The top of a toy robot's head opens so that a child can drop in foam discs. Origin: the head's centre; y back, z up.
- It covers a round opening of 40.2 mm about the z axis, whose rim is at z 45.
- It lies on a domed seat: an ellipsoid centred at z −8.2, with radii of 58.1 mm (across, up) and 63.1 mm (along y). The seat is cut away for the catch, 7.8 mm wide from y −25.4 back to the opening, and for the hinge arm, 22.4 mm wide from y 22.6 back.
- It hinges on a 2 mm steel pin at y 41, z 34, between lugs 22.4 mm apart. It opens by 100°, where it must stop against a wall at y 37.3, below the pin.
- A fixed barb at the front, 2.6 mm wide, points back to y −24.4 at z 36 to 38.4; its underside slopes at 45°. The lid must hold on it and let go to a child's finger.
- When open, it takes 9 N at its front edge.
- 100,000 a year, in blue that cannot rub off.

One ABS moulding does the work of cover, hinge, stop and catch, since ABS is tough and bends enough for a snap. The shell is 1.8 mm thick and follows the seat with 0.1 mm to spare.

The hinge arm is 22 mm wide and bored 2.2 mm for the pin. A heel beside the bore meets the wall at 100°. With 9 N at 73 mm the heel presses with 9 × 73 / 3.7 = 178 N. Its root, 22 mm wide and 2.2 mm thick, then sees about 18 MPa, under half of what ABS bears.

At the front hangs a tongue 5.8 mm wide and 1.3 mm thick, with a window of 3.2 × 2.4 mm that snaps over the barb. It must bend by 0.6 mm over a length of 8.9 mm, which strains its root by under 2%. Sharp inside corners would concentrate that strain, and a snap that is often used can crack there, so the root has a radius of 0.3 mm all round. The seat, which begins 0.3 mm before the tongue, leaves room for little more. A lip with a hollow under it gives the fingernail a hold. The mould needs two slides, for the pin's bore and for the window.

The part in CadQuery (millimetres):

```python
"""Lid."""

import math
import cadquery as cq


def spot(r, angle):
    return r * math.cos(math.radians(angle)), r * math.sin(math.radians(angle))


def symmetric(half):
    """An outline from its right half, whose first point lies on the middle."""
    return [(-x, y) for x, y in half[:0:-1]] + list(half)


WALL = 1.8
DRAFT = 0.6
PLAY = 0.2  # running fits, on the diameter
SHAFT = 2
CROWN_TOP, CROWN_RADII = 51.8, (60, 65)
LID = ((0, -29.5), (13, -26.3), (23, -16.5), (27.3, -3), (27.1, 10), (26, 21.5), (24.6, 31), (23.2, 35.2), (20.5, 37))
LID_HINGE, KNUCKLE_D, KNUCKLE_W = (41, 34), 4.6, 22
KNUCKLE_UNDER, KNUCKLE_OVER = ((-18, 11), (-11, 6.4), (-5, 2.2), (-2.2, -0.6)), ((1.7, 1.5), (-4, 5.6), (-11, 9.6), (-18, 12.5))  # its arm, about the hinge
HEEL, HEEL_TURN, HEEL_T = 4.5, -25, 2.2  # stops the open lid
LID_CATCH, CATCH_W, CATCH_T, CATCH_WINDOW = (-25, 36.1), 5.8, 1.2, (3.2, 2.4)  # y of its front, z of its window's sill
CATCH_ROOT = 45
CATCH_R = 0.3  # inside corners round its root; the seat leaves room for little more in front


def lid_rim(z, grow=0.0):
    """The lid's outline at height z, grown by `grow`: a curve round the front, closed by a straight back."""
    flat = [cq.Vector(x, y, 0) for x, y in symmetric(LID)]
    sides = [(b - a).normalized().cross(cq.Vector(0, 0, 1)) for a, b in zip(flat, flat[1:] + flat[:1])]
    mitres = [(sides[k - 1] + sides[k]) * (1 / (1 + sides[k - 1].dot(sides[k]))) for k in range(len(flat))]
    points = [p + m * grow + cq.Vector(0, 0, z) for p, m in zip(flat, mitres)]
    steps = [0.0]
    for a, b in zip(flat, flat[1:]):
        steps.append(steps[-1] + (b - a).Length)
    return cq.Wire.assembleEdges([
        cq.Edge.makeSpline(points, parameters=steps),
        cq.Edge.makeLine(points[-1], points[0]),
    ])


def lid_prism(h0, h1):
    """The lid's outline at h0, drawn up to h1, where it is smaller by its draft."""
    inset = (h1 - h0) * math.tan(math.radians(DRAFT))
    return cq.Workplane(obj=cq.Solid.makeLoft([lid_rim(h0), lid_rim(h1, -inset)], True))


def crown(grow=0.0):
    """The oval body whose top the lid is."""
    across, along = (r + grow for r in CROWN_RADII)
    return (
        cq.Workplane("YZ", origin=(0, 0, CROWN_TOP - CROWN_RADII[0]))
        .ellipseArc(along, across, 180, 360, sense=1, startAtCurrent=False)
        .close()
        .revolve(360, (0, 0, 0), (1, 0, 0))
    )


def lid_knuckle():
    hinge = cq.Workplane("YZ", origin=(0, *LID_HINGE))
    arm = hinge.polyline(KNUCKLE_UNDER + KNUCKLE_OVER).close().extrude(KNUCKLE_W / 2, both=True)
    heel = (
        hinge.moveTo(*spot(HEEL / 2, HEEL_TURN))
        .slot2D(HEEL + HEEL_T, HEEL_T, HEEL_TURN)
        .extrude(KNUCKLE_W / 2, both=True)
    )
    barrel = hinge.circle(KNUCKLE_D / 2).extrude(KNUCKLE_W / 2, both=True)
    bore = hinge.circle((SHAFT + PLAY) / 2).extrude(KNUCKLE_W, both=True)
    return arm.union(barrel).union(heel).cut(bore)


def catch_window():
    y, z = LID_CATCH
    return (
        cq.Workplane("XY")
        .box(CATCH_WINDOW[0], CATCH_T + 1.5, CATCH_WINDOW[1], centered=(True, False, False))
        .translate((0, y - 1, z))
    )


def lid_catch():
    """A springy tongue, whose window snaps over the head's barb; a lift of the lip lets it go."""
    y, z = LID_CATCH
    top = CATCH_ROOT + 1.2
    root = cq.Plane(origin=(0, y + (CATCH_T - 0.1) / 2, top), xDir=(1, 0, 0), normal=(0, 0, -1))
    return (
        cq.Workplane(root)
        .rect(CATCH_W, CATCH_T + 0.1)
        .extrude(top - (z - 1.8), taper=DRAFT)
        .faces("<Z")
        .edges("<Y")
        .chamfer(0.4)
        .cut(catch_window())
    )


def nail_gap():
    """The room for a fingernail under the lip."""
    slab = (
        cq.Workplane("XY", origin=(0, LID[0][1] - 2.2, 34))
        .rect(14, 5.6)
        .extrude(55 - 34, taper=DRAFT)
    )
    return crown(-1).intersect(slab)


def make_lid():
    lip = (
        cq.Workplane("XY", origin=(0, LID[0][1] + 5, 34))
        .circle(14.5 / 2)
        .extrude(55 - 34, taper=DRAFT)
    )  # finger lip
    return (
        lid_prism(31, 55)
        .union(lip)
        .intersect(crown())
        .cut(crown(-WALL))
        .cut(nail_gap())
        .union(lid_knuckle())
        .union(lid_catch())
        .edges()
        .filter(lambda e: abs(e.positionAt(0.5).y - LID_CATCH[0]) < 1.5 and e.positionAt(0.5).z > CATCH_ROOT)
        .fillet(CATCH_R)  # where the tongue meets the shell
    )


result = make_lid()
```
